- Fixed to a sliding aluminium lock comb behind a cassette wall. It stops the comb at both ends of a 6.95 mm travel and keeps the comb's top from leaving the wall.
- Depths are measured inward from the wall's outer face, beyond which nothing may project.
- Wall slot: 6.4 wide down to 1.2 deep, then 4.8 wide and 11.35 long through to 2.0.
- Comb: back at 2.1, free to move 0.1 outward; it must be able to float 0.3 inward. It has a 4.5 bore with its floor at 4.1, then an M3 x 0.5 thread to 10.6.
- Load: the comb's weight, 0.45 N, and a tightening torque of 0.4 N m applied from outside.
- Deionised water, isopropanol, no grease.
- 1,000 a year.

No stock screw is likely to have so thin a head on so short a shoulder, so this one is turned from 303 stainless.

The slot length less the travel gives the shoulder's diameter: 11.35 - 6.95 = 4.4, which also enters the 4.5 bore. Its length is the distance from bore floor to slot step plus the float, 4.1 - 1.2 + 0.3 = 3.2. Tightened, it seats on the comb and leaves the comb free.

The 6 mm head overlaps the 4.8 slot by 0.6 a side. At 0.8 thick it ends 0.1 below the outer face, and is flush when the comb moves fully outward.

A head this thin cannot hold a socket, so the 2.05 hexagon runs 1.8 deep, through the head and on into the shoulder, over a drilled pilot that takes the broach's chips. The shank is 5.5 long with a 1.1 relief under the shoulder, so the thread does not stop it from seating.

The part in build123d (millimetres):

```python
"""Lock screw. Its shoulder seats in the comb at z = 0 and runs in the wall's slot."""

from build123d import *

WALL = 12
M3 = 3
CHANNEL_DEPTH = 10
BACK_WALL = WALL - CHANNEL_DEPTH
COMB_PLAY = 0.1
FLOAT = 0.3
COMB_BACK = BACK_WALL + COMB_PLAY
LOCK_HEAD_D = 6
LOCK_HEAD = 0.8
SHOULDER_D = 4.4
SEAT = 2
HEAD_SINK = 1.2
SHOULDER = SEAT + COMB_BACK - HEAD_SINK + FLOAT
LOCK_THREAD = 5.5
RELIEF_D = 2.3
RELIEF = 1.1
TIP = 0.4
HEAD_EDGE = 0.2
KEY, KEY_DEPTH, KEY_PILOT = 2.05, 1.8, 2.4
UP = (Align.CENTER, Align.CENTER, Align.MIN)
DOWN = (Align.CENTER, Align.CENTER, Align.MAX)

top = SHOULDER + LOCK_HEAD
with BuildPart() as screw:
    Cylinder(M3 / 2, LOCK_THREAD, align=DOWN)
    chamfer(screw.edges().sort_by(Axis.Z)[0], TIP)
    Cylinder(M3 / 2, RELIEF, align=DOWN, mode=Mode.SUBTRACT)
    Cylinder(RELIEF_D / 2, RELIEF, align=DOWN)
    Cylinder(SHOULDER_D / 2, SHOULDER, align=UP)
    with Locations((0, 0, SHOULDER)):
        Cylinder(LOCK_HEAD_D / 2, LOCK_HEAD, align=UP)
    chamfer(screw.edges().sort_by(Axis.Z)[-1], HEAD_EDGE)
    with Locations((0, 0, top)):
        Hole(KEY / 2, KEY_PILOT)
    with BuildSketch(Plane.XY.offset(top)):
        RegularPolygon(KEY / 2, 6, major_radius=False)
    extrude(amount=-KEY_DEPTH, mode=Mode.SUBTRACT)

result = screw.part
```
